Design the shaft that brings power into a small helicopter's tail gearbox. A thin tube arrives from the front and a mitre gear leaves at the rear. Distances are measured forward from the gears' apex.

- Mitre gear: bore 8 mm, from 7.1 to 22, with a 3 mm cross hole at 17.
- Two ball bearings 8 x 16 x 5 mm, starting at 22 and 44, with a housing shoulder between their outer rings. The inner rings are 10.5 mm across; the seals beside them mustn't be rubbed.
- Tube: 20 mm outside, 0.6 mm wall, ending at 53.
- This shaft alone holds the tube endwise.
- Torque about 1 N m at 4,360 rpm.
- It sits far behind the aircraft's centre of gravity, so grams matter.
- Yearly need: 100.

A pin would bear on only 0.6 mm of wall, so I bond the tube over a plug: 18.7 mm across and 16 mm long. That is 940 mm² of glue, and 1 N m loads it with only 0.1 MPa. A flange of 20 mm, from 51 to 53, stops the tube and sets its position.

Behind the flange the shaft drops to 8 mm for bearings and gear. Between them is a short step, 10.4 mm across and 2 mm long. It rests on the front bearing's inner ring and holds the flange off the seal. The gear, pinned through a reamed 3 mm hole, closes the stack from the other end, so the housing's shoulder locates shaft and tube both ways.

The 8 mm section sees about 10 MPa of shear. Steel would be wasted here, and the plug would make it heavy, so I turn the whole piece from 7075 bar.

The model, in CadQuery:

```python
"""Input shaft. z runs forward from the gears' apex; AFT is only a name for -x here, which points across the shaft."""

import cadquery as cq

AFT = (-1, 0, 0)

MITRE_PIN = 17
TORQUE_D = 20
TORQUE_WALL = 0.6
TORQUE_PLUG = TORQUE_D - 2 * TORQUE_WALL - 0.1

edge = 0.3
shoulder_edge = 0.23

# The (r, z) outline, with all outer edges broken.
profile = [
    (0, 8),
    (4 - edge, 8),
    (4, 8 + edge),
    (4, 49),
    (5.2 - edge, 49),
    (5.2, 49 + edge),
    (5.2, 51),
    (TORQUE_D / 2 - edge, 51),
    (TORQUE_D / 2, 51 + edge),
    (TORQUE_D / 2, 53 - shoulder_edge),
    (TORQUE_D / 2 - shoulder_edge, 53),
    (TORQUE_PLUG / 2, 53),
    (TORQUE_PLUG / 2, 69 - edge),
    (TORQUE_PLUG / 2 - edge, 69),
    (0, 69),
]

shaft = cq.Workplane("XZ").polyline(profile).close().revolve(360, (0, 0, 0), (0, 1, 0))

pin_hole = (
    cq.Workplane(cq.Plane(origin=(0, 0, MITRE_PIN), xDir=(0, 1, 0), normal=AFT))
    .circle(3 / 2)
    .extrude(8, both=True)
)

result = shaft.cut(pin_hole)
```
